- Upright back wall of a switchgear panel's control room. It carries the rails with small breakers, contactors and terminals, and a wiring duct: about 3 kg in all.
- 400 a year; indoors, damp, -5 to 40 °C.
- Datum, in mm: x from the panel's middle, y back from its front, z from the floor.
- Side walls: inner faces at x ±395, with 5.1 holes at y 385, z 1910 and 2170.
- Room floor: top at z 1832. Its side flanges stand up along the walls to z 1870.
- Roof: underside at z 2248. Its side flanges hang down to z 2210.
- Both sheets are flat out to x ±391. Their side flanges are riveted to the walls at y 400, z 1856 and 2224; the rivets' tails are 8.8 wide at x ±393, taper to 5 at x ±390.7 and end at x ±390.2.
- Two rails and the duct, each 650 long, have 5.1 holes at x ±300; they sit at z 1950, 2140 and 2040, with their backs at y 403.
- Behind, a tank's rib comes forward to y 410, from z 1875 to 2005 and out to x ±332.

Three kilograms of devices need little strength, so the neighbours decide the shape. It is a 2 mm galvanised sheet, laser cut, with one flange folded forward at each side; the zinc saves painting.

The room is 416 mm high from floor to roof. A sheet of that height would have no play: one 0.3 mm too high would hold the roof up and its rivet holes out of line. So the sheet is 414 mm high, from z 1833 to 2247, with 1 mm free at each end.

Its rear face lies at y 405, which leaves 5 mm to the tank's rib. The lower rail's two rivets lie right in front of that rib. A 5 x 8 blind rivet through 3 mm of rail and sheet stands out 5 mm before it is pulled, and its mandrel's head further, so this rail is riveted on before the wall goes in. The set tails take up about 3 mm.

The flanges are 40 mm deep and bring the wall to 790 mm, the distance between the side walls. Their holes lie in the middle of that depth, at y 385. They are only 330 mm long: from z 1875 to 2205 they stay 5 mm clear of the flanges of floor and roof, which lie against the same walls. Full-length flanges would collide with them. Above and below, the sheet is 782 mm wide and passes between those flanges. Straight edges would pass only 0.2 mm from the tails of their rivets, which is less than a fold can hold. So each side edge has a notch 6 mm deep and 12 mm high at z 1856 and another at z 2224, which keep the sheet 3 mm from the tails.

Six holes of 5.1 mm take the rails and the duct.

CAD program (OpenSCAD, mm):

```openscad
// Control wall, drawn lying on its rear face. x is the brief's; y is the height above the brief's z 1830; z runs forward from the brief's y 405.

$fn = 96;

RIVET_HOLE = 5.1;
FRAME_H = 2250;
SHEET = 2;
HALF = 397;
FOLD = 40;
INSIDE = HALF - SHEET;
CONTROL_FLOOR_Z = 1830;
DIN_Z = [2140, 1950];
DUCT_Z = 2040;
RAIL_RIVET_X = [-300, 300];
CONTROL_RIVET_Z = [1910, 2170];
DECK_RIVET_Z = [1856, 2224];  // in the side flanges of floor and roof
NOTCH = [6, 12];  // deep and high, round the tails of those rivets
END_PLAY = 1;  // under the roof, and over the floor

height = FRAME_H - CONTROL_FLOOR_Z;
eps = 0.01;

// The section of a flange bent up from a sheet t thick, with the inside radius r. Its outside face is on x = 0.
module folded(height, t, r) {
    centre = [r + t, r + t];
    step = 360 / $fn;
    polygon(concat(
        [[0, height]],
        [for (a = [180:step:270]) centre + (r + t) * [cos(a), sin(a)]],
        [[r + t + 1, 0], [r + t + 1, t]],
        [for (a = [270:-step:180]) centre + r * [cos(a), sin(a)]],
        [[t, height]]
    ));
}

// A flange bent up from a sheet that lies on z = 0. Its outside faces -x, at x = at, and it runs from start to end along y.
module flange(at, height, start, end, t) {
    translate([at, end, 0])
        rotate([90, 0, 0])
            linear_extrude(end - start)
                folded(height, t, t);
}

module control_wall() {
    difference() {
        union() {
            translate([2 * SHEET - INSIDE, SHEET + END_PLAY, 0])
                cube([2 * (INSIDE - 2 * SHEET), height - 2 * (SHEET + END_PLAY), SHEET]);
            for (side = [0, 1])
                mirror([side, 0, 0])
                    flange(-INSIDE, FOLD, FOLD + 5, height - FOLD - 5, SHEET);
        }
        for (z = CONTROL_RIVET_Z)
            translate([-HALF, z - CONTROL_FLOOR_Z, FOLD / 2])
                rotate([0, 90, 0])
                    cylinder(d = RIVET_HOLE, h = 2 * HALF);
        for (x = RAIL_RIVET_X, z = concat(DIN_Z, [DUCT_Z]))
            translate([x, z - CONTROL_FLOOR_Z, -eps])
                cylinder(d = RIVET_HOLE, h = SHEET + 2 * eps);
        for (side = [-1, 1], z = DECK_RIVET_Z)
            translate([side * (INSIDE - 2 * SHEET), z - CONTROL_FLOOR_Z, SHEET / 2])
                cube([2 * NOTCH[0], NOTCH[1], 2 * SHEET], center = true);
    }
}

control_wall();
```
